Closes the rear of a stepper motor and holds its rear bearing; 10,000 a year. Heights are from the joint with the stator core, angles about the axis.

- Core: 111 mm square, 101.5 mm centring bore, free for 2.8 mm. Its corners are cut to 124 mm across and fluted at 10.5 mm radius, in line with the motor's mounting holes on a 132 mm circle at 45° and every 90° on. A 3.3 mm hole at radius 56, 23°, sets the angle.
- Four M6 screws arrive on a 110 mm circle at 30° and every 90° on; tips at 16.4.
- Bearing 17 x 40 x 12, from 11 to 23, free to slide, 49 N radial. Behind it a wave spring, 39.6 outside, works at 5 mm high with 116 N.
- Connection board, 95.5 outside and 49.5 inside, from 8.5 to 10.1. The winding's insulator, on which it lies, is 96.4 outside; terminal pins at radius 33.3 reach 11.5. Its header, at radius 40, 255°, rises to 24.9; a latched plug enters from behind.
- Wiring cover on a 2 mm rubber gasket, by four M4 screws on the 110 mm circle at 60° and every 90° on. It must be earthed, and an earth lead needs its own M4 screw.

Keep the bearing's seat true within 0.025 mm to the diameter that centres in the core.

Bearing and core must share an axis, so the 101.48 mm spigot and the 40 H7 seat are turned in one chucking. The bell is die-cast in A380, and its screw holes are drilled and tapped.

The seat runs on past the bearing to a floor at 28 mm, which gives the spring its 5 mm. The hub therefore stands out behind the bell, under the cover. Three ribs tie it to the outer wall.

An 84° window lets the header and plug through, with a notch for the latch. A 3 mm pin hole at radius 56 takes the pin that sets the bell's angle, so the window lands over the header.

M6 threads start 7 mm in and are engaged for 16.4 − 7 = 9.4 mm. The holes are blind, so they open no path past the gasket.

Four bare pads, 1.6 mm high, stop the cover. They set the gasket's squeeze at 20% and earth the cover. The earth lead has its own boss, whose top must be kept free of paint like the pads.

CAD program (build123d, mm):

```python
"""Rear bell. Z = 0 is the joint with the core, and Z points to the rear.

Names that end in _AT are distances behind the motor's mounting face, which lies 177 in front of the joint.
"""

from math import cos, radians, sin, tan
from build123d import *

FRAME = 111
MOUNT_PCD = 132
ACROSS_CHAMFERS, FLUTE_R, EDGE_R = 124, 10.5, 2
TIE_PCD, TIE_ANGLE, TIE_HOLE = 110, 30, 6.6
STOCK, DRAFT, CORE_DRAFT, CAST_R, LEAD_IN = 0.5, 1, 2, 0.6, 0.5
SPIGOT_D = 101.48
SPIGOT_H = 2
ROOM_D = 98
BAY_X, BAY_W, BAY_H, BAY_R = 48, 13, 4.8, 2
FRONT_L = 21
REAR_BEARING = (17, 40, 12, 24.4)  # 6203-2RS
REAR_BEARING_AT = 188
WAVE_ROOM = 5
STACK_L = 145
REGISTER_L = 5.5
CORE_L = STACK_L + 2 * REGISTER_L
REAR_AT = FRONT_L + CORE_L
DOWEL_D = 3
DOWEL_DEPTH = 6
DOWEL_R, DOWEL_ANGLE = 56, 23
POLES = 12
HALF_POLE = 180 / POLES
SHAFT_END_AT = REAR_BEARING_AT + REAR_BEARING[2]
HEADER_POLE = 9
HEADER_ANGLE = HEADER_POLE * 360 / POLES - HALF_POLE
REAR_L, REAR_WALL, REAR_HUB_D, REAR_SHOULDER_D = 25, 3.3, 47, 32
REAR_HUB_Z = REAR_BEARING_AT - REAR_AT - 1
SPRING_SEAT_Z = SHAFT_END_AT + WAVE_ROOM - REAR_AT
REAR_HUB_END = SPRING_SEAT_Z + 4
REAR_RIBS, REAR_RIB_ANGLE, REAR_RIB_T, REAR_RIB_H = 3, 75, 2.5, 7
WINDOW_OD, WINDOW_ID, WINDOW_ANGLE = 93, 52, 84
LATCH_ROOM_W, LATCH_ROOM_H = 7, 2.5
TIE_LEAD, TIE_TAPPED, TIE_DRILLED = 7, 20, 22
COVER_ANGLE, COVER_TAPPED, COVER_CORE_D = 60, 9, 6.5
PAD_D, PAD_H = 8, 1.6  # bare pads: they set the gasket's squeeze and earth the cover
EARTH_R, EARTH_ANGLE, EARTH_BOSS_D, EARTH_BOSS_H = 36, 180, 11, 4
COVER_INSET = 0.5
COVER_BORE_D = 8.5
SCREWS = {3: (5.5, 2.5, 2.5), 4: (7, 3, 3.3), 6: (10, 5, 5)}
ON_BASE = (Align.CENTER, Align.CENTER, Align.MIN)


def lean(depth, angle=CORE_DRAFT):
    """How far a drafted wall moves over its depth."""
    return depth * tan(radians(angle))


def polar(radius, angle):
    return radius * cos(radians(angle)), radius * sin(radians(angle))


MOUNT_HOLES = [polar(MOUNT_PCD / 2, 45 + 90 * k) for k in range(4)]
TIE_HOLES = [polar(TIE_PCD / 2, TIE_ANGLE + 90 * k) for k in range(4)]
COVER_HOLES = [polar(TIE_PCD / 2, COVER_ANGLE + 90 * k) for k in range(4)]
EARTH_HOLE = polar(EARTH_R, EARTH_ANGLE)
POLE_ANGLES = [k * 360 / POLES for k in range(POLES)]
DOWEL_PLACE = polar(DOWEL_R, DOWEL_ANGLE)


def rounded_polygon(corners, plane=Plane.XY):
    """A sketch through corners (u, v) or (u, v, radius)."""
    with BuildSketch(plane) as sketch:
        Polygon(*[corner[:2] for corner in corners], align=None)
        for u, v, radius in (corner for corner in corners if len(corner) == 3):
            fillet(sketch.vertices().sort_by_distance((u, v, 0))[0], radius)
    return sketch.sketch


def half_section(*corners):
    """A sketch to revolve about Z, through corners (r, z) or (r, z, radius)."""
    return rounded_polygon(corners, Plane.XZ)


def core_pins(places, diameter, mouth, tip):
    """Tapered pins of a die, from the height of their mouth to that of their tip."""
    with BuildPart() as pins:
        with Locations([Location((x, y, mouth), (0 if tip > mouth else 180, 0, 0)) for x, y in places]):
            Cone(diameter / 2, diameter / 2 - lean(abs(tip - mouth)), abs(tip - mouth), align=ON_BASE)
    return pins.part


def body_outline(inset=0.0, bosses=False):
    """The body's section: a chamfered square, fluted behind each mounting hole."""
    with BuildSketch() as outline:
        Rectangle(FRAME - 2 * inset, FRAME - 2 * inset)
        Rectangle(ACROSS_CHAMFERS - 2 * inset, ACROSS_CHAMFERS - 2 * inset, rotation=45, mode=Mode.INTERSECT)
        with Locations(MOUNT_HOLES):
            Circle(FLUTE_R + inset, mode=Mode.SUBTRACT)
        if bosses:
            with Locations(COVER_HOLES):
                Circle(COVER_BORE_D / 2 + inset - COVER_INSET, mode=Mode.SUBTRACT)
        fillet(outline.vertices(), EDGE_R)
    return outline.sketch


def wall_bays(mouth, floor, angles=POLE_ANGLES):
    """Bays that keep a bell's wall thin between the screws"""
    with BuildPart() as bay:
        with BuildSketch(Plane((BAY_X, 0, mouth), (1, 0, 0), (0, 0, floor - mouth))):
            Rectangle(2 * BAY_H, BAY_W)
        extrude(amount=abs(floor - mouth), taper=CORE_DRAFT)
        fillet(bay.edges().filter_by(lambda edge: abs(edge.center().Z - mouth) > 1), BAY_R)
    return [Rot(Z=angle + HALF_POLE) * bay.part for angle in angles]


def rear_bell_casting():
    """The rear bell as it leaves the die"""
    tip, floor, shoulder = -SPIGOT_H - STOCK, REAR_L - REAR_WALL, SPRING_SEAT_Z - STOCK
    spigot, seat, pad = SPIGOT_D / 2 + STOCK, REAR_BEARING[1] / 2 - STOCK / 2, REAR_L + PAD_H
    hub, hub_floor = REAR_HUB_D / 2, REAR_HUB_END - REAR_WALL
    with BuildPart() as bell:
        extrude(Pos(Z=-STOCK) * body_outline(), amount=REAR_L + STOCK, taper=DRAFT)
        revolve(half_section((0, tip), (spigot, tip), (spigot + lean(SPIGOT_H), -STOCK), (0, -STOCK)), Axis.Z)
        # The hub stands out under the cover, to take the spring
        revolve(half_section((0, REAR_L), (hub + lean(REAR_HUB_END - REAR_L), REAR_L), (hub, REAR_HUB_END, 2), (0, REAR_HUB_END)), Axis.Z)
        # Room for the coil ends and the board, round the bearing hub
        revolve(half_section(
            (0, tip), (ROOM_D / 2, tip), (ROOM_D / 2 - lean(floor - tip, DRAFT * 1.5), floor, 1.5),
            (hub + lean(floor - REAR_HUB_Z), floor, 1.5), (hub, REAR_HUB_Z, 0.8),
            (seat, REAR_HUB_Z), (seat - lean(shoulder - REAR_HUB_Z), shoulder, CAST_R),
            (REAR_SHOULDER_D / 2, shoulder), (REAR_SHOULDER_D / 2 - STOCK, hub_floor, CAST_R), (0, hub_floor),
        ), Axis.Z, mode=Mode.SUBTRACT)
        add(wall_bays(tip, floor), mode=Mode.SUBTRACT)
        # Ribs from the hub to the wall
        with BuildSketch(Plane.XY.offset(floor)):
            with PolarLocations(hub - 1, REAR_RIBS, REAR_RIB_ANGLE):
                Rectangle(BAY_X + BAY_H + 2 - hub, REAR_RIB_T, align=(Align.MIN, Align.CENTER))
        extrude(amount=-REAR_RIB_H, taper=CORE_DRAFT)
        # Window for the header, notched for the plug's latch, whose thumb tab stands free behind the bell
        with BuildSketch(Plane.XY.offset(REAR_L)) as window:
            Circle(WINDOW_OD / 2)
            Circle(WINDOW_ID / 2, mode=Mode.SUBTRACT)
            Polygon((0, 0), *[polar(WINDOW_OD, HEADER_ANGLE + side * WINDOW_ANGLE / 2) for side in (-1, 1)], align=None, mode=Mode.INTERSECT)
            fillet(window.vertices(), 3)
            with Locations(Rot(Z=HEADER_ANGLE) * Pos(WINDOW_OD / 2, 0)):
                RectangleRounded(2 * LATCH_ROOM_H, LATCH_ROOM_W, 1.5)
        extrude(amount=-REAR_WALL, taper=2 * CORE_DRAFT, mode=Mode.SUBTRACT)
        add(core_pins([EARTH_HOLE], EARTH_BOSS_D, REAR_L, REAR_L + EARTH_BOSS_H))
        add(core_pins(COVER_HOLES, PAD_D, REAR_L, pad))
        # Cored leads for the tie screws' holes
        add(core_pins(TIE_HOLES, TIE_HOLE - STOCK / 2, -STOCK, TIE_LEAD - STOCK), mode=Mode.SUBTRACT)
        add(core_pins(TIE_HOLES, SCREWS[6][2] - STOCK / 2, TIE_LEAD - STOCK, TIE_DRILLED - STOCK), mode=Mode.SUBTRACT)
        # The lobes under the cover's screws are cored out
        add(core_pins(COVER_HOLES, COVER_CORE_D, -STOCK, pad - COVER_TAPPED), mode=Mode.SUBTRACT)
        add(core_pins(COVER_HOLES, SCREWS[4][2] - STOCK / 2, pad, pad - COVER_TAPPED + 2), mode=Mode.SUBTRACT)
    return bell.part


spigot, seat = SPIGOT_D / 2, REAR_BEARING[1] / 2
with BuildPart() as bell:
    add(rear_bell_casting())
    # Turned: spigot and joint face
    revolve(half_section(
        (0, -SPIGOT_H), (spigot - LEAD_IN, -SPIGOT_H), (spigot, LEAD_IN - SPIGOT_H), (spigot, 0),
        (FRAME, 0), (FRAME, 2 * REAR_L), (0, 2 * REAR_L),
    ), Axis.Z, mode=Mode.INTERSECT)
    # Bored: the seat of bearing 6203, 40 H7
    revolve(half_section(
        (0, REAR_HUB_Z), (seat + LEAD_IN, REAR_HUB_Z), (seat, REAR_HUB_Z + LEAD_IN), (seat, SPRING_SEAT_Z), (0, SPRING_SEAT_Z),
    ), Axis.Z, mode=Mode.SUBTRACT)
    # M6 for the tie screws, blind, so that they open no way past the gasket
    with Locations(TIE_HOLES):
        Cylinder(SCREWS[6][2] / 2, TIE_DRILLED, align=ON_BASE, mode=Mode.SUBTRACT)
        Cylinder(6 / 2, TIE_TAPPED, align=ON_BASE, mode=Mode.SUBTRACT)
        Cylinder(TIE_HOLE / 2, TIE_LEAD, align=ON_BASE, mode=Mode.SUBTRACT)
    with Locations(DOWEL_PLACE):
        Cylinder(DOWEL_D / 2, DOWEL_DEPTH, align=ON_BASE, mode=Mode.SUBTRACT)
    # M4 for the cover and the earth screw
    with Locations(*COVER_HOLES, EARTH_HOLE):
        Hole(4 / 2)

result = bell.part
```
